All protective conductors of a dwelling's distribution board meet on this bar: at least ten wires to 16 mm², about 5.1 mm over the strands, and two feeds to 25 mm², about 6.4 mm. It must carry 63 A. It snaps into a plastic holder whose end sockets are 147.8 apart inside, 8.3 wide and 3.5 deep. Hooks 3 mm wide run up both long sides at ±33.25, ±42.75 and ±52.25 from the middle and catch over the front, 14 mm above the seat. Wires arrive across the bar and are clamped from the front. The yearly need is 60,000.

The holder sets an 8 × 14 section, which is drawn brass flat sawn to 147. Free-cutting C360 suits a part that is mostly drilling and tapping.

The hooks are 9.5 apart, so I put the ways at the same pitch, midway between them. That gives fifteen. Thirteen have 5.5 mm wire holes under M4 threads; the two at the ends have 7 mm holes under M5 for the feeds. The end holes stop 3.5 mm from the bar's ends, just clear of the sockets.

The wire holes sit 7.4 below the front, which leaves 3.9 mm of M5 thread, nearly five turns. At a feed the section is 112 - 56 - 19.5 = 36.5 mm², so 63 A gives 1.7 A/mm². Cross holes go right through and are drilled first, then the screw holes are drilled into them and tapped. Tumbling takes off the burrs.

CAD program (CadQuery, mm):

```python
"""Earth bar."""

import cadquery as cq

M4 = 4
M5 = 5
BAR_W, BAR_H, BAR_END, WAY_PITCH, WIRE_Y = 8, 14, 7, 9.5, 7.4
WIRE_D = {M4: 5.5, M5: 7}  # wires to 16 mm2 under an M4, feeds to 25 mm2 under an M5
EARTH_WAYS = 15


def ways(count):
    """Place and screw of each way; those at the ends take the feeds."""
    return [((i - (count - 1) / 2) * WAY_PITCH, M4 if 0 < i < count - 1 else M5) for i in range(count)]


def bar_length(count):
    return (count - 1) * WAY_PITCH + 2 * BAR_END


count = EARTH_WAYS

bar = cq.Workplane("XY").box(bar_length(count), BAR_H, BAR_W, centered=(True, False, True))
for x, screw in ways(count):
    wire_hole = cq.Workplane("XY").center(x, WIRE_Y).circle(WIRE_D[screw] / 2).extrude(BAR_W, both=True)
    screw_hole = cq.Workplane("XZ").center(x, 0).circle(screw / 2).extrude(-WIRE_Y)
    bar = bar.cut(wire_hole).cut(screw_hole)

result = bar
```
